Design the cross members of a swing bench's seat. They join the front and rear rails and hold up a wire mesh, on which the cushion lies.

The rails are steel tubes, 28 × 2.5 mm, parallel and 378 mm apart between axes. They can be drilled to suit your part. Seven members sit at 190 mm pitch, which comes to 140,000 a year. The mesh lies over the middle 270 mm of their length. Its wires cross them every 50 mm and are welded on top.

A sitter of 75 kg spreads over two members. With half as much again for safety, count on 560 N on one, spread over those 270 mm. The seat gets wet.

For 140,000 a year the piece should be no more than a sawn length of tube. I take S355, 16 × 1. Seen as a beam between the rails, it bends with 280 × (189 − 67.5) = 34 N·m, and 34,000 / 166 mm³ gives 205 MPa. That leaves a good reserve to 355.

The ends are cut square, not shaped to the rails. Each passes through a hole in the rail's near wall and stops against the inside of the far wall. In a bore of 23 mm, the edge of a 16 mm tube touches 8.3 mm past the rail's axis, so the length is 378 + 2 × 8.26 = 394.5 mm. The rails then locate themselves, and the weld runs round the tube on the outside, where a torch reaches it.

It is powder coated with the finished seat.

The model, in FreeCAD:

```python
"""Seat cross tube."""

import FreeCAD as App
import Part
from FreeCAD import Vector
from math import sqrt

SEAT_TUBE = (28, 2.5)
CROSS_TUBE = (16, 1)
RAIL_R = SEAT_TUBE[0] / 2
SEAT_RAILS = (62, 440)
SEAT_SPAN = SEAT_RAILS[1] - SEAT_RAILS[0]
CROSS_END = SEAT_SPAN / 2 + sqrt((RAIL_R - SEAT_TUBE[1]) ** 2 - (CROSS_TUBE[0] / 2) ** 2)

diameter, wall = CROSS_TUBE

origin = Vector(0, 0, 0)
x_axis = Vector(1, 0, 0)

outer = Part.makeCylinder(diameter / 2, CROSS_END, origin, x_axis)
inner = Part.makeCylinder(diameter / 2 - wall, CROSS_END, origin, x_axis)
half = outer.cut(inner)

result = half.fuse(half.mirror(origin, x_axis))
Part.show(result)
```
